The fixed half of a robot wrist joins the forearm to a tilting housing. Datum: wrist centre; x forward along the forearm, y left along the bend axis.

- Forearm: face at x = -205, Ø94 spigot, sixteen M10 threads on Ø138, one 8 mm pin.
- Bend reducer: face at y = 70, spigot Ø150 x 20, flange Ø190, twelve M8 on Ø172.
- Housing's other support: a bearing of 60 mm bore from y = -64 to -77, then a shaft seal for Ø70 up to y = -55.
- A cross shaft on the bend axis runs in two Ø40 bearings, from y = -44 to -68.
- A Ø84 bevel gear enters from the forearm. It meshes with another of Ø84 on the bend reducer's input.
- At ±130° of bend the housing comes within 55 mm of the forearm axis above and below; its right cheek's inner face lies at y = -62.
- Peak moment 2,450 N m at the wrist centre, in bending or twist, with 5 kN across the forearm. Grease inside.
- 400 a year.

Two hollow bodies cross at a right angle, with gears inside and little room outside. That is a casting over an angled core. Ductile iron is strong enough for thin walls, and its faces serve as bearing and seal seats.

The neck is squeezed between gear and housing: Ø88 inside for the Ø84 gear, Ø105 outside to clear the housing. At its rear end, 140 mm behind the wrist centre, the 8.5 mm wall bends with (2,450 + 5 x 140) N m / 57,600 mm³ = 55 MPa at the peak, far below yield.

On the right, one stub does two jobs. Its outside is the Ø60 journal and the Ø70 seal track; its bore takes the cross shaft's bearings and a circlip. That saves width.

The forearm flange is Ø160 and 16 mm thick. A rib on the neck carries the grease port and a reamed setting hole. Milling is from three sides.

CAD program (CadQuery, mm):

```python
"""Wrist body."""

import math
import cadquery as cq

X, Y, Z, O = cq.Vector(1, 0, 0), cq.Vector(0, 1, 0), cq.Vector(0, 0, 1), cq.Vector(0, 0, 0)


def ring(pcd, angles, centre=O, u=X, v=Y):
    """Points on a bolt circle; a number gives that many, evenly spaced and half a step off u."""
    if isinstance(angles, int):
        angles = [(k + 0.5) * 360 / angles for k in range(angles)]
    return [centre + (u * math.cos(math.radians(a)) + v * math.sin(math.radians(a))) * (pcd / 2) for a in angles]


def face_plane(at, way):
    return cq.Plane(at, Y if abs(way.x) > 0.5 else X, way)


DRAFT = 1.2
STOCK = 3
LEAD = 0.5
SNUG = 0.011
PITCH = {3: 0.5, 4: 0.7, 5: 0.8, 6: 1, 8: 1.25, 10: 1.5, 12: 1.75, 16: 2}
TAP_DRILL = {3: 2.5, 4: 3.3, 5: 4.2, 6: 5, 8: 6.8, 10: 8.5, 12: 10.2, 16: 14}
CLEARANCE = {3: 3.4, 4: 4.5, 5: 5.5, 6: 6.6, 8: 9, 10: 11, 12: 13.5, 16: 17.5}
PORT_THREAD = 9.7
PORT_DRILL = 8.8
PORT_DEPTH = 10
BEARINGS = {"7203": (17, 40, 12), "6912": (60, 85, 13)}  # bore, outside, width
BORE_CIRCLIP = (42.5, 1.85, 34.7)  # the groove's diameter and width, and the diameter of the ring's free edge
ZERO_HOLE = (6, 8)  # reamed, one on each side of every joint: the setting gauge's two pins enter them only at the joint's zero
BEND_FLANGE, BEND_SPIGOT, BEND_PCD = 190, 150, 172  # the bend reducer's diameters
BEND_BOLTS = (8, 35, 20)  # size, length, grip
WRIST_SEAL = (70, 85, 8)
WRIST_SPIGOT = 94
WRIST_PCD, FLANGE_PIN = 138, (8, 16)  # a dowel clocks the joint with the collar, the forearm's front piece
WRIST_BACK, WRIST_FLANGE, NECK_D, NECK_BORE, BARREL_D, JOURNAL_END = -205, 160, 105, 88, 118, -78
WRIST_SCREWS = (10, 16)  # size, grip; at their least preload, 17 kN, friction holds 2800 N m; the roll gives 2450 at most
NECK_RIB, NECK_RIB_FACE, BEND_ZERO_X = (-178, -92, 24), -59, -106  # from, to, width
NECK_PORT = cq.Vector(-134, NECK_RIB_FACE, 0)  # the grease inlet; the outlet is on the housing's left side, on the bend axis
WRIST_ZERO = cq.Vector(BEND_ZERO_X, NECK_RIB_FACE, 0)
BEND_AT = Y * 70
CROSS_BEARINGS = (-44, -56)
CROSS_FLOOR = -37
CIRCLIP_Y = CROSS_BEARINGS[1] - BEARINGS["7203"][2]
CROSS_BORES = [(BEARINGS["7203"][1] - SNUG, CROSS_BEARINGS[0] - JOURNAL_END), (35, CROSS_FLOOR - JOURNAL_END + 2)]


def outline(corners):
    """A polygon; a third number rounds that corner."""
    points = [c[:2] for c in corners]
    sketch = cq.Sketch().polygon(points + points[:1])
    for u, v, *radius in corners:
        if radius:
            sketch = sketch.vertices(cq.selectors.NearestToPointSelector((u, v, 0))).fillet(radius[0]).reset()
    return sketch


def turned(profile, at=O, way=Z):
    """Revolves (radius, height) points about way, at one point or at each of a list."""
    solid = cq.Workplane("XZ").placeSketch(outline(profile)).revolve(360, (0, 0, 0), (0, 1, 0)).val()
    points = at if isinstance(at, list) else [at]
    return cq.Workplane(obj=cq.Compound.makeCompound([solid.moved(cq.Location(face_plane(p, way))) for p in points]))


def tube(bore, outside, start, end, at=O, way=Z):
    return turned([(bore / 2, start), (outside / 2, start), (outside / 2, end), (bore / 2, end)], at, way)


def seat(at, way, steps, lead=0, boss=0):
    """A stepped bore in a face that looks along way: (diameter, depth) for each step. boss: a spigot left in its middle."""
    profile, top = [], 0
    for d, depth in steps:
        mouth = [(d / 2 + lead, -top), (d / 2, -top - lead)] if lead and not boss else [(d / 2, -top)]
        profile, top = profile + mouth + [(d / 2, -depth)], depth
    middle = [(boss / 2, -lead), (boss / 2 - lead, 0)] if boss and lead else [(boss / 2, 0)]
    return turned(profile + [(boss / 2, -top)] + middle, at, way)


def drill_point(d, depth):
    return [(d / 2, -depth), (0, -depth - 0.3 * d)]


def drill(at, way, d, depth, above=0):
    return turned([(0, above), (d / 2, above), *drill_point(d, depth)], at, way)


def reamer_drill(d):
    return round(d - (0.2 if d <= 13 else 0.5), 1)


def ream(at, way, d, depth):
    """Dowel holes, with a lead-in and the drilled hole under them."""
    r, drilled = d / 2, reamer_drill(d)
    return turned([(0, 0), (r + LEAD, 0), (r, -LEAD), (r, -depth), (drilled / 2, -depth), *drill_point(drilled, depth + 1)], at, way)


def tap(at, way, size, length, grip):
    """Tapped holes: blind ones are drilled three pitches deeper than their thread."""
    r, core, depth = size / 2, TAP_DRILL[size], math.ceil(length - grip + 2 * PITCH[size])
    return turned([(0, 0), (r, 0), (r, -depth), (core / 2, -depth), *drill_point(core, depth + 3 * PITCH[size])], at, way)


def clear(at, way, size, grip):
    """Clearance holes."""
    r = CLEARANCE[size] / 2
    return turned([(0, 0), (r, 0), (r, grip), (0, grip)], at, way)


def port(at, way, d, depth):
    """Grease ports."""
    return turned([(0, 8), (PORT_THREAD / 2, 8), (PORT_THREAD / 2, -PORT_DEPTH), (d / 2, -PORT_DEPTH), *drill_point(d, depth)], at, way)


def circlip_groove(clip, at, way=Z):
    groove, width, edge = clip
    return tube(*sorted((groove, edge)), 0, width, at, way)


def wrist_body_body():
    flange = WRIST_BACK + WRIST_SCREWS[1] + STOCK
    barrel = turned([(0, JOURNAL_END - STOCK), (33, JOURNAL_END - STOCK), (33.5, -68, 2), (38, -67), (38.5, -59, 2), (BARREL_D / 2, -57, 8), (BARREL_D / 2, 30, 6), (BEND_FLANGE / 2, 40, 6),
                     (BEND_FLANGE / 2, BEND_AT.y + 5), (0, BEND_AT.y + 5)], O, Y)

    # the flange's end face is drafted to both sides of the parting
    lean = WRIST_FLANGE * math.tan(math.radians(DRAFT))
    drafted = (
        cq.Workplane("XZ")
        .polyline([(WRIST_BACK - 10, -WRIST_FLANGE), (flange + 1 - lean, -WRIST_FLANGE), (flange + 1, 0),
                   (flange + 1 - lean, WRIST_FLANGE), (WRIST_BACK - 10, WRIST_FLANGE)])
        .close()
        .extrude(WRIST_FLANGE, both=True)
    )
    disc = turned([(0, WRIST_BACK - 4), (WRIST_FLANGE / 2, WRIST_BACK - 4), (WRIST_FLANGE / 2, flange + 4), (0, flange + 4)], O, X).intersect(drafted)

    neck = turned([(0, WRIST_BACK), (58, WRIST_BACK), (58, flange + 2), (NECK_D / 2, -140, 60), (NECK_D / 2, -8), (0, -8)], O, X)

    start, end, width = NECK_RIB
    rib = (
        cq.Workplane("XY")
        .placeSketch(outline([(start - 10, -40), (start, NECK_RIB_FACE, 8), (end, NECK_RIB_FACE, 8), (end + 10, -40)]))
        .extrude(width / 2, taper=DRAFT)
        .faces(">Z").edges().fillet(3)
    )
    return barrel.union(disc).union(neck).union(rib).union(rib.mirror("XY"))


def wrist_body_core():
    cross = turned([(0, CROSS_FLOOR), (46, CROSS_FLOOR, 6), (46, 60), (0, 60)], O, Y)
    neck = turned([(0, WRIST_BACK - 10), (NECK_BORE / 2, WRIST_BACK - 10), (NECK_BORE / 2, -26, 4), (0, -26)], O, X)
    return cross.union(neck)


result = (
    wrist_body_body()
    .cut(wrist_body_core())
    # the joint faces
    .cut(seat(X * (WRIST_BACK - 14), -X, [(170, 14)]))
    .cut(seat(BEND_AT + Y * 14, Y, [(200, 14)]))
    .cut(seat(Y * (JOURNAL_END - 14), -Y, [(80, 14)]))
    # the seats
    .cut(seat(X * WRIST_BACK, -X, [(WRIST_SPIGOT, 12)], LEAD))
    .cut(seat(BEND_AT, Y, [(BEND_SPIGOT, 23)], LEAD))
    .cut(seat(Y * JOURNAL_END, -Y, [(100, 14)], LEAD, BEARINGS["6912"][0] + SNUG))
    .cut(seat(Y * JOURNAL_END, -Y, CROSS_BORES, LEAD))
    .cut(seat(Y * (JOURNAL_END + 14), -Y, [(BARREL_D + 4, 10)], LEAD, WRIST_SEAL[0]))
    # the back of the wrist flange
    .cut(seat(X * (WRIST_BACK + WRIST_SCREWS[1] + 12), X, [(WRIST_FLANGE + 10, 12)], boss=120))
    .cut(circlip_groove(BORE_CIRCLIP, Y * CIRCLIP_Y, -Y))
    .cut(clear(ring(WRIST_PCD, 16, X * WRIST_BACK, Y, Z), X, *WRIST_SCREWS))
    .cut(ream(ring(WRIST_PCD, [0], X * WRIST_BACK, Y, Z), -X, FLANGE_PIN[0], FLANGE_PIN[1] / 2 + 0.5))
    .cut(port(NECK_PORT, -Y, PORT_DRILL, 16))
    .cut(drill(WRIST_ZERO, -Y, *ZERO_HOLE, above=1))
    .cut(tap(ring(BEND_PCD, 12, BEND_AT, X, Z), Y, *BEND_BOLTS))
)
```
